The root of a press's hand lever turns on a 10 mm pin through a fixed lug, 10 mm thick and 10 mm in radius, with a fillet at its root. A second 10 mm pin, 26 mm from the first, drives two links whose inner faces are 20.3 mm apart. From this second pin a 19 mm round steel stem leaves at 68° to the line that runs on from the first pin through the second; its end is 18 mm out. Shut, a fixed pad meets the part 11 mm from the second pin's axis. Open, a rest meets it 13.5 mm along the stem and 9.5 mm below the stem's axis. The pins carry 2.5 kN, and a hand pulls with 200 N, 196 mm along the stem. 1,000 a year.

The part must straddle the lug, fit between the links and take a welded stem. One piece of 20 mm S235 plate does all three: at 20 mm it leaves 0.15 mm to each link, and it welds well. Rolled plate can be 0.5 mm or more over its nominal thickness, though, and would then jam between the links, which have only 0.3 mm to spare; a blank over 20 mm thick must be faced down to 20 mm.

Both eyes have an 11 mm radius, which meets the shut pad. The short arm towards the stem is 19 mm deep, so that it meets the open rest and matches the stem's diameter. Where the stem is welded on, 200 N x 178 mm = 36 N m puts 30 MPa in the arm's 19 x 20 mm section.

A 10.3 mm slot makes the fork. It runs 15 mm past the pivot's axis, 5 mm beyond the lug's edge, to clear the fillet at the lug's root. The two cheeks are 4.85 mm thick and bear on the pin at 2,500/(2 x 4.85 x 10) = 26 MPa.

The outline is laser-cut, any thick blank faced to 20 mm, the fork milled, and the pin holes drilled, being too small for the laser in plate this thick.

The part in FreeCAD (millimetres):

```python
"""Crank. About the pivot, the link pin on +y, z from its middle."""

import FreeCAD as App
import Part
from FreeCAD import Vector

THROW = 26
PAST = 4
PIN_D = 10
CRANK_T, EYE_R, ARM_DEPTH, CRANK_END, STEM_ANGLE = 20, 11, 19, 18, 18
LUG_T = 10
LUG_R = 10
FORK_PLAY = 0.3
STEM_TURN = 90 - STEM_ANGLE - PAST  # from the crank to the stem
FORK_TO = LUG_R + 5  # clears the fillet under the lug

Z = Vector(0, 0, 1)
base = -CRANK_T / 2

arm = (
    Part.makeBox(CRANK_END, ARM_DEPTH, CRANK_T, Vector(0, -ARM_DEPTH / 2, base))
    .rotated(Vector(0, 0, 0), Z, 90 + STEM_TURN)
    .translated(Vector(0, THROW, 0))
)

fork_w = FORK_TO_SIZE = 3 * EYE_R
fork_t = LUG_T + FORK_PLAY
fork = Part.makeBox(
    fork_w, fork_w, fork_t, Vector(-fork_w / 2, FORK_TO - fork_w, -fork_t / 2)
)

right_low, right_high = Vector(EYE_R, 0, base), Vector(EYE_R, THROW, base)
left_low, left_high = Vector(-EYE_R, 0, base), Vector(-EYE_R, THROW, base)
outline = Part.Wire([
    Part.LineSegment(right_low, right_high).toShape(),
    Part.Arc(right_high, Vector(0, THROW + EYE_R, base), left_high).toShape(),
    Part.LineSegment(left_high, left_low).toShape(),
    Part.Arc(left_low, Vector(0, -EYE_R, base), right_low).toShape(),
])
crank = Part.Face(outline).extrude(Vector(0, 0, CRANK_T))
crank = crank.fuse(arm).removeSplitter()

# the inner corner under the arm
corner = Vector(-EYE_R, THROW - ARM_DEPTH / 3, 0)
edge = min(crank.Edges, key=lambda e: e.CenterOfMass.distanceToPoint(corner))
crank = crank.makeFillet(2.5, [edge])

for y in (0, THROW):
    crank = crank.cut(Part.makeCylinder(PIN_D / 2, CRANK_T + 2, Vector(0, y, base - 1)))
crank = crank.cut(fork)

result = crank
Part.show(result)
```
